This part joins the upper and lower rails of a folding boat ladder. Measure from the joint's middle. Both rails are 22 mm tube, in line when open, and turn on 7.9 mm bolts 28.5 mm above and below the middle; the bolts' plain shanks are 30 mm long. Each rail runs on past its bolt to within 4 mm of the middle. The lower rail folds up to the front, with about 90 degrees of turn at each bolt, but toward the hull the joint must stop about straight. A climber hangs up to 1,150 N on it, and his push on the bottom step drives the rail ends forward with 3.6 kN below and 4.2 kN above. There's a 0.5 mm nylon washer each side of each rail, and the two ladder halves may differ slightly in width. A step bar starts 41 mm above the middle. Sea water; 40,000 a year.

A U-shaped channel holds both bolts in double shear, and its front web stops the rail ends. It is 3 mm 316 sheet, blanked, pressed to a U, which also hardens the web, then drilled in line at 8 mm.

The shanks make it 30 mm wide outside, so 24 mm inside. After the washers each rail floats 0.5 mm either way, which takes up the difference in width. The web's inside is half an ellipse whose crown has the tube's 11 mm radius, so a rail end beds in a cradle and not on a line.

The web is only 32 mm long. Its edges lie 12.5 mm from the bolts, and a folded rail needs 11. The rear stays open for the rail ends to swing out. Rounded ears run 8.5 mm past the bolt centres, which makes the channel 74 mm long and keeps it under the step bar.

CAD program (CadQuery, mm):

```python
"""Hinge channel."""

import cadquery as cq

TUBE = 22
R = TUBE / 2
GRIP = 30  # over the cheeks, the length of the bolts' plain shanks
BOLT_HOLE = 8
HINGE_PITCH = 57
HINGE_T = 3
WEB_L, WEB_FILLET, EAR_R, CHEEK_BACK = 32, 3, 8.5, 11
HINGE_IN = GRIP / 2 - HINGE_T  # each rail floats 0.5 either way between its washers
CRADLE = HINGE_IN**2 / R  # the web is half an ellipse whose crown has the tube's radius


def hinge_form(outset=0):
    """The channel's inside, or its outside: a U that cradles the tails and deepens toward the bolts, so that the ears lie flat."""
    half_width = HINGE_IN + outset
    sections = []
    for z, deeper in ((0, 0), (WEB_L / 2, 0), (HINGE_PITCH / 2, EAR_R), (HINGE_PITCH, EAR_R)):
        section = (
            cq.Workplane("XY", origin=(0, CRADLE - R - deeper, z))
            .moveTo(-half_width, 0)
            .ellipseArc(half_width, CRADLE + outset, 180, 360)
            .lineTo(half_width, 2 * TUBE)
            .lineTo(-half_width, 2 * TUBE)
            .close()
        )
        sections.append(section.val())
    return cq.Workplane(obj=cq.Solid.makeLoft(sections, True)).mirror("XY", union=True)


web = cq.Workplane("XY").box(2 * TUBE, TUBE, WEB_L).translate((0, -TUBE / 2, 0))
side = (
    cq.Workplane("XY")
    .box(2 * TUBE, EAR_R + CHEEK_BACK, HINGE_PITCH + 2 * EAR_R)
    .edges("|X")
    .fillet(EAR_R)
    .translate((0, (CHEEK_BACK - EAR_R) / 2, 0))
    .union(web)
    .edges(cq.selectors.BoxSelector((-1, -EAR_R - 1, -WEB_L / 2 - 1), (1, -EAR_R + 1, WEB_L / 2 + 1)))
    .fillet(WEB_FILLET)
)

cross_holes = (
    cq.Workplane("YZ", origin=(-TUBE, 0, 0))
    .pushPoints([(0, way * HINGE_PITCH / 2) for way in (-1, 1)])
    .circle(BOLT_HOLE / 2)
    .extrude(2 * TUBE)
)

channel = hinge_form(HINGE_T).cut(hinge_form()).intersect(side).cut(cross_holes)

result = channel
```
